We need 96,000 magnets a year for an alternator with two facing rings of sixteen alternating poles. Each magnet is glued to a flat iron ring, 52 to 104 mm in radius. The opposite iron is 32.5 mm away, and a 13.5 mm thick stator stands midway between them, so each side has 9.5 mm from iron to stator. At least 1.2 mm of that must stay open as running gap, even when the rotor shifts by 0.2 mm.

The stator's coil legs run from 63 to 90 mm radius and need at least 0.45 T at mid-gap. The rotor can reach 800 rpm. It works outdoors, and the magnets may become much hotter than the 40 °C air.

Only a strong magnet reaches 0.45 T across so wide a gap, so this is sintered NdFeB, grade N40H for 120 °C, ground on its faces and nickel plated against damp.

At 8 mm thick it leaves 1.5 mm of running gap, or 1.3 mm after the shift. Two facing magnets give 1.26 x 16 / (16 + 1.05 x 16.5) = 0.6 T, about 0.53 T after leakage. At 6 mm the same sum ends near 0.4 T.

The shape is a wedge 45 mm long, widening from 18 to 32 mm, so that sixteen fill the ring. Centred at 77.5 mm radius it spans 55 to 100 mm and overlaps the coil legs at both ends. Neighbours stay 3.8 mm apart at the inner end and 7.6 mm at the outer, which limits leakage between them. Corners of 1.5 mm chip less and take plating better than sharp ones. At 800 rpm its 68 g pull outward with about 38 N, little for the glue.

CAD program (CadQuery, mm):

```python
"""Magnet."""

import cadquery as cq

MAGNET_L = 45
MAGNET_T = 8
MAGNET_NARROW = 18
MAGNET_WIDE = 32


def wedge(near, far, narrow, wide, corner):
    """A trapezium along x, from its half widths."""
    return (
        cq.Workplane("XY")
        .polyline([(near, -narrow), (far, -wide), (far, wide), (near, narrow)])
        .close()
        .extrude(MAGNET_T / 2, both=True)
        .edges("|Z")
        .fillet(corner)
    )


# grade N40H, for 120 C; north at +z
magnet = wedge(-MAGNET_L / 2, MAGNET_L / 2, MAGNET_NARROW / 2, MAGNET_WIDE / 2, 1.5)

result = magnet
```
